- Cools two brake resistors in the open air under a robot.
- Datum: centre of the face that the resistors lie on; x across, y along the travel, z up.
- Resistors: 40 (x) × 165 (y) mm, 20 mm high, centred on x = ±54. Each is held by two M4 screws 154 mm apart in y.
- Hung from four M5 standoffs at (±90, ±70), which end on the same face. Screws go in from below.
- Heat: 200 W in all for long periods, while driving at walking pace. Air up to 40 °C; the resistors switch off at 150 °C.
- Room: 260 mm in x, 105 mm toward +y, 36 mm downward.
- Road dust and splashes. 100 a year.

From 40 °C air to the 150 °C cut-out there are 110 K. I aim for 80 K, which asks for 200 / 80 = 2.5 W/K. At walking pace I count on 10 W/m²K, so the sink needs 0.25 m².

A length of stock finned profile in 6063-T6 gives that without a die: 218 mm wide, sawn to 180 mm, with a 3 mm base and 19 fins, each 2 mm thick and 25 mm deep. The fins run along the travel, so air passes between them. With 28 mm in all it stays 8 mm inside the room below.

The fins stand 12 mm apart. The holes at x = ±54 and ±90 fall midway between two fins, where a 10 mm gap takes the heads of the M4 and M5 screws. They are drilled in a jig, 4.5 and 5.5 mm. Anodising protects the surface from splashes.

In air of 40 °C the sink reaches 40 + 80 = 120 °C, which burns a hand at a touch, and it hangs bare where whoever reaches under the robot to lift it can touch it. So each side and end of the robot gets an adhesive hot-surface sign, ISO 7010 W017, 50 mm high, with the words "under the robot" below it. I ask the designers of three neighbours to add them:
- Pods: one sign on the outer end of each.
- Far end panel: one sign, below the antenna.
- Battery case: one sign on its near wall, which shows through the robot's open near end. The beam below that opening is only 40 mm high, too low for the sign.

The signs warn, but the sink stays hot and unguarded.

CAD program (build123d, mm):

```python
"""Resistor sink. A length of finned profile; z = 0 is its flat top. Its 0.25 m2 give off 2.5 W/K at walking pace."""

from build123d import *

SINK_L = 180
SINK_BASE = 3
FINS, FIN_PITCH, FIN_T, FIN_H = 19, 12, 2, 25  # they run along the travel and end 8 above the ground clearance
SINK_W = (FINS - 1) * FIN_PITCH + FIN_T
SINK_HOLES = [(i * 7.5 * FIN_PITCH, j * 70) for i in (-1, 1) for j in (-1, 1)]
RESISTOR_X = 4.5 * FIN_PITCH
RESISTOR_PITCH = 154
RESISTOR_HOLES = [(0, j * RESISTOR_PITCH / 2) for j in (-1, 1)]
RESISTOR_SCREWS = [(i * RESISTOR_X + x, y) for i in (-1, 1) for x, y in RESISTOR_HOLES]
CLEAR = {3: 3.4, 4: 4.5, 5: 5.5, 6: 6.6, 8: 9}
UP = (Align.CENTER, Align.CENTER, Align.MIN)


def rods(points, d, z0, z1, mode=Mode.ADD):
    """Upright cylinders at (x, y) points."""
    with Locations(*[(x, y, z0) for x, y in points]):
        Cylinder(d / 2, z1 - z0, align=UP, mode=mode)


with BuildPart() as p:
    with BuildSketch(Plane.XZ):
        Rectangle(SINK_W, SINK_BASE, align=(Align.CENTER, Align.MAX))
        with GridLocations(FIN_PITCH, 0, FINS, 1):
            Rectangle(FIN_T, SINK_BASE + FIN_H, align=(Align.CENTER, Align.MAX))
    extrude(amount=SINK_L / 2, both=True)
    rods(SINK_HOLES, CLEAR[5], -SINK_BASE, 0, Mode.SUBTRACT)
    rods(RESISTOR_SCREWS, CLEAR[4], -SINK_BASE, 0, Mode.SUBTRACT)

result = p.part
```
